A lifter's suction pad must float 10 mm toward and away from its beam. Design the part that stands on the pad's bracket and guides it. Distances are from the bracket's face, with the pad fully out.

- Beam: 60 mm square, running across, centred at 63. It comes to 53 when the pad is pressed in.
- A sleeve sits on the beam, 70 mm square and 78.8 long along it. It reaches from 29 to 99, and goes in from the end away from the pad.
- Under the sleeve a 16 mm round boss with a clamp knob stands at 64 and reaches 41 mm below the beam's axis.
- The part itself must stop the float at both ends.
- Load: up to 1.4 kN, pulling the pad off the beam or acting across it.
- Outdoors; 120 a year.

Square tube set on end on the bracket guides the sleeve and lets the beam through its sides. I take 90 x 90 x 5 in S355. Its 80 mm inside leaves 0.6 mm at each end of the 78.8 mm sleeve, which guides it along the beam. Stock tube doesn't hold that gap by itself: with the outside 0.9 mm under size and the walls 0.5 mm over, the inside is only 78.1 mm, and a weld bead runs along it. So each batch of tube is measured, and I ask the sleeve's designer to have the sleeves cut 1.2 mm shorter than its narrowest inside, which makes them 76.9 mm for the tightest tube. Their ends also need a 2 mm bevel above and below, because the tube's inner corners may be rounded by up to 7 mm. The windows and slot are milled so that the seam lies in the upper wall. The sleeve and its boss are 75 mm high together, so even the tightest tube leaves 3.1 mm for the bead as they go in.

Two milled windows pass the beam. They are 61.2 mm high, for 0.6 mm of play above and below, and 70 mm long. That is the beam plus 10 mm of float, so the window's ends are the stops and no extra part is needed.

The tube is 102 mm long, which leaves a 9 mm bridge beyond each window. With the pad pulled off, each bridge takes 0.7 kN over 61 mm: 5.4 Nm on a 9 x 5 section, about 80 MPa.

A slot 20 mm wide and 30 long in the lower wall lets the boss and knob move with the float, with 2 mm to spare all round.

The part in FreeCAD (millimetres):

```python
"""Collar."""

import FreeCAD as App
import Part
from FreeCAD import Vector

TUBE = 60
TUBE_WALL = 4
BEAM_Y = 140
FLOAT = 10
SLEEVE = 70
SLEEVE_PLAY = (SLEEVE - 2 * TUBE_WALL - TUBE) / 2
COLLAR, COLLAR_WALL, COLLAR_R, COLLAR_L, WINDOW_H, WINDOW_R, KNOB_SLOT = 90, 5, 8, 102, 61.2, 5, 20
PAD_Y = 207
BRACKET_T = 4
BRACKET_Y = PAD_Y - BRACKET_T
WINDOW_Z = BRACKET_Y - BEAM_Y - FLOAT / 2


def slab(w, h, z0, z1, r):
    box = Part.makeBox(w, h, z1 - z0, Vector(-w / 2, -h / 2, z0))
    return box.makeFillet(r, [e for e in box.Edges if e.BoundBox.ZLength > 1])


def box_tube(w, h, wall, r, z0, z1):
    outside = slab(w, h, z0, z1, r)
    return outside.cut(slab(w - 2 * wall, h - 2 * wall, z0, z1, r - wall))


ALONG_X = App.Rotation(Vector(1, 1, 1), 120)  # turns x to y, y to z and z to x

# Stock tube at its nominal size, with its seam in the upper wall (+y); the sleeve is cut to the measured inside
collar = box_tube(COLLAR, COLLAR, COLLAR_WALL, COLLAR_R, 0, COLLAR_L)

window = slab(WINDOW_H, TUBE + FLOAT, -COLLAR, COLLAR, WINDOW_R)  # its ends stop the float on the beam
window = window.transformed(App.Placement(Vector(0, 0, WINDOW_Z), ALONG_X).toMatrix())
collar = collar.cut(window)

r = KNOB_SLOT / 2
z0 = WINDOW_Z + SLEEVE_PLAY - FLOAT / 2
z1 = z0 + FLOAT
slot = Part.Wire([
    Part.LineSegment(Vector(-r, 0, z0), Vector(-r, 0, z1)).toShape(),
    Part.Arc(Vector(-r, 0, z1), Vector(0, 0, z1 + r), Vector(r, 0, z1)).toShape(),
    Part.LineSegment(Vector(r, 0, z1), Vector(r, 0, z0)).toShape(),
    Part.Arc(Vector(r, 0, z0), Vector(0, 0, z0 - r), Vector(-r, 0, z0)).toShape(),
])
collar = collar.cut(Part.Face(slot).extrude(Vector(0, -COLLAR, 0)))

result = collar.removeSplitter()
Part.show(result)
```
